A welding robot's forearm joins its fourth axis, which runs along it, to the wrist. Datum is the wrist's centre. The fourth reducer's output, 97 mm across with twelve M5 on 72, lies 710 mm behind; its still case is 147 across and begins just behind that face. The wrist head, 86 mm wide with a radius of 58, swings ±130° about a cross axis. On one side it is driven by a reducer (body 74, flange 95, six M3 on 84) whose flange seats 52.5 mm out; on the other it runs in a bearing 78 mm outside, 55 to 65 mm out. Two motors, 60 mm square, lie crosswise 321 and 390 mm behind, on a line rising 6° rearward, with belts outside. The nearer is fixed on the reducer's side and the other on the bearing's, each by two M5 78 mm apart across that line. A cover goes over each belt, on six M4. A cable liner's collar, 54 mm across and 3 mm thick, lies on the fourth output's face. A cable eye with an M6 stud stands on top, 440 mm behind. Torch hoses come through the fourth axis and bow out below. Hard stops bend the rear joint with 550 N m. Weight matters. 120 a year.

The hoses need an open underside and the head needs support on both sides, so the front is a fork and the rear a closed tube. I cast it in A356 for weight, in sand, round one core.

The cheeks stand 90 mm apart, which leaves 2 mm beside the head, and are 20 mm thick after facing. A window 64 mm high lets the 60 mm motors lie crosswise through them. At the rear a bell of 158 mm bore goes over the reducer's 147 mm case, so the joint is short and covered.

The tube's narrowest part is 146 × 142 mm with walls of 8 to 9 mm; 550 N m gives about 5 MPa there. Casting and seats set the thickness, not load.

The cross axis must not bind. The reducer's 74 mm seat is therefore bored through the bearing's seat in the other cheek, in the same set-up.

CAD program (FreeCAD, mm):

```python
"""Forearm."""

import math
import FreeCAD as App
import Part
from FreeCAD import Vector

PITCH = {3: 0.5, 4: 0.7, 5: 0.8, 6: 1, 8: 1.25, 10: 1.5, 12: 1.75, 16: 2}  # ISO metric coarse
CLEAR = {3: 3.4, 4: 4.5, 5: 5.5, 6: 6.6, 8: 9, 10: 11, 12: 13.5, 16: 17.5}  # clearance holes
LEAD = 0.8
RIDGE = 5
SLIDING = 0.02
ZERO_PIN = 5  # each arm joint has a reamed hole on both its sides; a gauge pin, or a plate with two, goes in only at the joint's zero
FOREARM = 1040
SW4_OUT_Z, SW4_SHAFT, SW4_OUTPUT, SW4_OUT_PCD, SW4_OUT_COUNT = 25, 44, 97, 72, 12
SW5_FLANGE, SW5_THICK, SW5_PCD, SW5_BODY, SW5_OUT_Z = 95, 8, 84, 74, 19
ELBOW_FRONT = 285
GEAR_PLATE_T = 20
J4_SEAT = ELBOW_FRONT + GEAR_PLATE_T
BELL_X, BELL_WALL = J4_SEAT + 2 - FOREARM, 14  # the forearm is measured from the wrist centre
J4_OUTPUT = J4_SEAT + SW4_OUT_Z - FOREARM
CHEEK_IN = 45
CHEEK_OUT = 65
COVER_TILT = 6
SIDE_SCREWS = [(s, t * side) for s, t in ((-66, 34), (-235, 40), (-440, 30)) for side in (-1, 1)]
STAGE5_CENTRES = 320.98
STAGE6_CENTRES = 390
MOTOR_SLOTS = 78
MOTOR_WINDOW = 64
J5_OUTPUT_Y = -41.5
J5_FLANGE_Y = J5_OUTPUT_Y - SW5_OUT_Z + SW5_THICK
BEARING_TRUNNION = (60, 78, 10)
CENTRE = ((0, 0),)


def circle(pcd, count):
    """Points on a pitch circle, half a step off the axes."""
    return [(pcd / 2 * math.cos(a), pcd / 2 * math.sin(a)) for a in (math.radians((180 + 360 * k) / count) for k in range(count))]


def facing(origin, out):
    """A face's plane: z points out of the piece."""
    z = Vector(*out)
    x = Vector(0, 1, 0) if out[0] else Vector(1, 0, 0)
    return App.Placement(Vector(*origin), App.Rotation(x, z.cross(x), z, "ZXY"))


def placed(shape, plane, x=0, y=0):
    return shape.transformed((plane * App.Placement(Vector(x, y, 0), App.Rotation())).toMatrix())


def hole(d, depth, top=0, fit=False):
    """A round cut from top down to depth; a fit has a lead-in."""
    if not fit:
        return Part.makeCylinder(d / 2, depth - top, Vector(0, 0, -depth))
    bore = Part.makeCylinder(d / 2, depth - top - LEAD, Vector(0, 0, -depth))
    return bore.fuse(Part.makeCone(d / 2, d / 2 + LEAD, LEAD, Vector(0, 0, -top - LEAD)))


def tap_drill(d):
    return round(d - PITCH[d] + 0.01, 1)


def tap(d, depth):
    """A blind thread with the drill's room and point below it."""
    core, end = tap_drill(d) / 2, depth + 2 * PITCH[d]
    drill = Part.makeCylinder(core, end - depth, Vector(0, 0, -end))
    point = Part.makeCone(0, core, 0.36 * core, Vector(0, 0, -end - 0.36 * core))
    return hole(d, depth).fuse(drill).fuse(point)


def machine(part, setups):
    """Takes the cuts out of the part."""
    for plane, cuts in setups:
        for tool, at in cuts:
            for x, y in at:
                part = part.cut(placed(tool, plane, x, y))
    return part


def spline(points, start, end):
    """A cubic through the points at the parameters 0, 1, 2..., with these derivatives at its ends."""
    first, last = points[0] + start * (1 / 3), points[-1] - end * (1 / 3)
    poles = [p * 12 for p in points[1:-1]]
    poles[0] = poles[0] - first * 3
    poles[-1] = poles[-1] - last * 3
    pivots = [7.0] + [8.0] * (len(poles) - 2) + [7.0]
    for i in range(1, len(poles)):
        f = 2 / pivots[i - 1]
        pivots[i] -= 2 * f
        poles[i] = poles[i] - poles[i - 1] * f
    poles[-1] = poles[-1] * (1 / pivots[-1])
    for i in range(len(poles) - 2, -1, -1):
        poles[i] = (poles[i] - poles[i + 1] * 2) * (1 / pivots[i])
    curve = Part.BSplineCurve()
    curve.buildFromPolesMultsKnots([points[0], first, *poles, last, points[-1]], [4] + [1] * (len(points) - 2) + [4],
                                   [float(k) for k in range(len(points))], False, 3)
    return curve.toShape()


def section(x, y0, y1, z0, z1, power, slope):
    """The outline across X at x: y0 to y1 wide, z0 to z1 thick. power: 2 an ellipse, 3 full, 6 nearly square. Both halves lean in from the middle by slope, the draft."""
    y, half, edges = (y0 + y1) / 2, (y1 - y0) / 2, []
    for high in (z1, z0):
        lean = min(slope * abs(high), 0.6 * half)
        fine = []
        for k in range(401):
            t = k * math.pi / 400
            r = abs(math.sin(t)) ** (2 / power) if 0 < k < 400 else 0
            across = (half - lean * r) * math.copysign(abs(math.cos(t)) ** (2 / power), math.cos(t))
            fine.append(Vector(x, -high * r, y + across))
        run = [0]
        for a, b in zip(fine, fine[1:]):
            run.append(run[-1] + (b - a).Length)
        points, i = [fine[0]], 0
        for k in range(1, 12):
            s = run[-1] * k / 12
            while run[i + 1] <= s:
                i += 1
            points.append(fine[i] + (fine[i + 1] - fine[i]) * ((s - run[i]) / (run[i + 1] - run[i])))
        points.append(fine[-1])
        start, end = [Vector(0, -way * high, -lean).normalize() * (run[-1] / 12) for way in (1, -1)]
        edges.append(spline(points, start, end))
    return Part.Wire(edges)


def rounded(s, depth):
    """Rows that close the end s over depth: a barrel which narrows at its tip, for draft."""
    x, y0, y1, z0, z1, n = s
    y, out = (y0 + y1) / 2, []
    for f in (0.12, 0.2, 0.3, 0.4, 0.5, 0.6, 0.7, 0.8, 0.87, 0.93, 0.97, 0.99, 1):
        fz = 1 - (1 - f) ** 4 * 1.3
        out.append((x + depth * (1 - math.sqrt(1 - f * f)), y + (y0 - y) * f, y + (y1 - y) * f, z0 * fz, z1 * fz, n))
    return out


def even(rows):
    """Rows at even steps, on curves that pass through the given ones and never overshoot them: a loft through uneven sections bulges."""
    steps = [math.hypot(b[0] - a[0], max(abs(v - u) for u, v in zip(a[1:5], b[1:5]))) for a, b in zip(rows, rows[1:])]
    rates = [[(v - u) / h for u, v in zip(a, b)] for a, b, h in zip(rows, rows[1:], steps)]
    slopes = [rates[0], *([2 * p * q / (p + q) if p * q > 0 else 0 for p, q in zip(a, b)] for a, b in zip(rates, rates[1:])), rates[-1]]
    out, count = [], min(max(round(sum(steps) / 15), 20), 40)
    for i in range(count):
        s, k = i * sum(steps) / (count - 1), 0
        while k < len(steps) - 1 and s > steps[k]:
            s, k = s - steps[k], k + 1
        t, h = s / steps[k], steps[k]
        out.append([(1 + 2 * t) * (1 - t) ** 2 * a + t * (1 - t) ** 2 * h * p + t * t * (3 - 2 * t) * b + t * t * (t - 1) * h * q
                    for a, b, p, q in zip(rows[k], rows[k + 1], slopes[k], slopes[k + 1])])
    return out


def body(rows, end=0, draft=1.5):
    """A smooth solid along X through rows (x, y0, y1, z0, z1, n).
    end: the depth that closes the last end inside its x; 0 cuts it square."""
    if end:
        rows = rows[:-1] + rounded(rows[-1], -end)[::-1]
    rows = even(rows)
    near = [(rows[max(k - 1, 0)], rows[min(k + 1, len(rows) - 1)]) for k in range(len(rows))]
    steep = [min(math.hypot(1, max(abs(b[1] - a[1]), abs(b[2] - a[2])) / (b[0] - a[0])), 4) for a, b in near]
    wires = [section(*r, math.tan(math.radians(draft)) * s) for r, s in zip(rows, steep)]
    return Part.makeLoft(wires, True, False, False, 8)


# lofts along x: across is z, thickness is -y
FOREARM_ROWS = [(x, z0, z1, -w, w, n) for x, z0, z1, w, n in (
    (BELL_X - RIDGE, -90, 90, 88, 2), (-700, -88, 90, 87, 2), (-620, -70, 84, 76, 2), (-530, -62, 84, 71, 2.4), (-480, -64, 96, 71, 3.6), (-440, -70, 110, 72, 6), (-340, -72, 102, 72, 7),
    (-240, -44, 84, 72, 8), (-130, -42, 65, 72, 8), (-66, -54, 59, 72, 8), (57, -57, 57, 72, 8))]
FOREARM_ROOM = [(x, z0, z1, -w, w, n) for x, z0, z1, w, n in (
    (J4_OUTPUT + BELL_WALL, -76, 78, 75, 2), (-620, -62, 76, 68, 2), (-530, -54, 76, 62, 2.4), (-490, -54, 76, 52, 3), (-455, -52, 74, 42, 4), (-420, -50, 72, 40, 4))]
ALONG_COVER = App.Placement(Vector(0, 0, 0), App.Rotation(Vector(0, 1, 0), COVER_TILT))  # the belts and side covers lie along this line
CHEEKS = [ALONG_COVER * facing((0, side * CHEEK_OUT, 0), (0, side, 0)) for side in (-1, 1)]
BELL = facing((J4_OUTPUT, 0, 0), (-1, 0, 0))
BELL_DEPTH = J4_OUTPUT - BELL_X


def cheek_cuts(centres):
    return [(Part.makeBox(562, 236, 9, Vector(-500, -118, 0)), CENTRE),
            (tap(4, 10), SIDE_SCREWS),
            (tap(5, 10), [(-centres, side * MOTOR_SLOTS / 2) for side in (-1, 1)])]


J5_RECESS = CHEEK_OUT + J5_FLANGE_Y
FOREARM_CUTS = [
    (CHEEKS[0], [*cheek_cuts(STAGE5_CENTRES),
                 (hole(SW5_FLANGE + 2, J5_RECESS), CENTRE),
                 (hole(SW5_BODY, CHEEK_OUT - CHEEK_IN + 1, J5_RECESS, fit=True), CENTRE),
                 (hole(3, CHEEK_OUT - CHEEK_IN, J5_RECESS), circle(SW5_PCD, 6))]),
    (CHEEKS[1], [*cheek_cuts(STAGE6_CENTRES),
                 (hole(BEARING_TRUNNION[1] + SLIDING, CHEEK_OUT - CHEEK_IN + 1, fit=True), CENTRE)]),
    (BELL, [(hole(194, -BELL_DEPTH, -BELL_DEPTH - RIDGE - 1), CENTRE),
            (hole(158, -3, -BELL_DEPTH), CENTRE),
            (hole(SW4_OUTPUT, 0, -3, fit=True), CENTRE),
            (hole(SW4_SHAFT + 10.2, 3), CENTRE),
            (hole(CLEAR[5], BELL_WALL), circle(SW4_OUT_PCD, SW4_OUT_COUNT))])]
FOREARM_EYE, J5_ZERO_R = facing((-440, 0, 111), (0, 0, 1)), 44.5
FOREARM_HOLES = [
    (facing((BELL_X + 15, -89, 0), (0, -1, 0)), [(hole(ZERO_PIN, 12), CENTRE)]),
    (facing((J5_ZERO_R, CHEEK_OUT, 0), (0, 1, 0)), [(hole(ZERO_PIN, CHEEK_OUT - CHEEK_IN), CENTRE)]),
    (FOREARM_EYE, [(tap(6, 13), CENTRE)])]


def forearm_core():
    """The tube's room, the channel between the cheeks, the motors' window and the bore in the bell's wall."""
    reach = 81
    outline = [(-446, -reach), (reach, -reach), (reach, reach + 15), (-258, reach + 15), (-258, 73), (-446, 92), (-446, -reach)]
    channel = Part.Face(Part.makePolygon([Vector(x, -CHEEK_IN, z) for x, z in outline])).extrude(Vector(0, 2 * CHEEK_IN, 0))
    corners = [e for e in channel.Edges if abs(e.CenterOfMass.x + 446) < 0.01 and abs(e.CenterOfMass.y) < 0.01]
    channel = channel.makeFillet(12, corners)

    length = STAGE6_CENTRES - STAGE5_CENTRES + 70
    middle = -(STAGE5_CENTRES + STAGE6_CENTRES) / 2
    window = Part.makeBox(length, MOTOR_WINDOW, 2 * reach, Vector(middle - length / 2, -MOTOR_WINDOW / 2, -CHEEK_OUT - reach))
    window = window.makeFillet(8, [e for e in window.Edges if abs(e.Vertexes[0].Z - e.Vertexes[1].Z) > 1])

    return [body(FOREARM_ROOM), channel, placed(window, CHEEKS[0]), placed(hole(40, BELL_WALL + 2, -6), BELL)]


forearm = body(FOREARM_ROWS, end=57)
for room in forearm_core():
    forearm = forearm.cut(room)
forearm = machine(forearm, FOREARM_CUTS + FOREARM_HOLES)

result = forearm.removeSplitter()
Part.show(result)
```
